- **Job:** hinge pin between a central link and the fork that straddles it, in a prosthetic knee. Two per knee, 4,000 a year.
- **Link:** centred on the pin's middle, 11.8 mm wide, bore 9.97 mm H6. The pin must be fixed in it.
- **Fork:** 30 mm wide overall. On each side a PTFE-lined bush with a 10 mm bore runs from 6 to 15 mm off the middle. The pin turns in these, by up to 158°.
- **Fitting:** the pin goes in from one side, through the first bush, with the link already in place. It must not damage the lining.
- **Outside:** nothing may project beyond the fork.
- **Load:** 13 kN across the pin when the wearer sits back on the folded leg.
- **Surroundings:** sweat and dust, no grease.

The pin has to pass one bush, grip the link and still turn freely on both sides. Two close diameters do that. The middle is raised to 10.00 mm, which just passes the 10 mm bush and grips the 9.97 mm bore by 0.03 mm. The ends are 9.96 mm, so the leading one slips through the link untouched and both run free in their bushes.

The raised seat is 10.6 mm long with a 0.6 mm ramp at each end, together the link's 11.8 mm. The ramps spare the lining and start the press fit. At 30 mm long with 0.7 mm chamfers, the pin ends flush.

Each side takes 6.5 kN. From the middle of the bush to the link's face is 4.6 mm, so 30 N m over 97 mm³ gives about 310 MPa. I use stainless 420, turned, hardened and then ground, because the lining needs a hard, smooth journal.

The model, in OpenSCAD:

```openscad
// Rear pin.

$fn = 96;

BODY_W = 30;
LINK_W = 11.8;
RAMP = 0.6;  // leads from a journal up to a press seat
PIN_D = 9.96;  // the journals pass the link's bore without touching
PIN_SEAT_D = 10;  // it passes the first bush and grips the link
PIN_SEAT_L = LINK_W - 2 * RAMP;
PIN_CHAMFER = 0.7;
PIN_CENTRE_D = 1;

module pin() {
    rotate_extrude()
        polygon([
            [0, -BODY_W / 2 + PIN_CENTRE_D / 2],
            [PIN_CENTRE_D / 2, -BODY_W / 2],
            [PIN_D / 2 - PIN_CHAMFER, -BODY_W / 2],
            [PIN_D / 2, -BODY_W / 2 + PIN_CHAMFER],
            [PIN_D / 2, -PIN_SEAT_L / 2 - RAMP],
            [PIN_SEAT_D / 2, -PIN_SEAT_L / 2],
            [PIN_SEAT_D / 2, PIN_SEAT_L / 2],
            [PIN_D / 2, PIN_SEAT_L / 2 + RAMP],
            [PIN_D / 2, BODY_W / 2 - PIN_CHAMFER],
            [PIN_D / 2 - PIN_CHAMFER, BODY_W / 2],
            [PIN_CENTRE_D / 2, BODY_W / 2],
            [0, BODY_W / 2 - PIN_CENTRE_D / 2],
        ]);
}

pin();
```
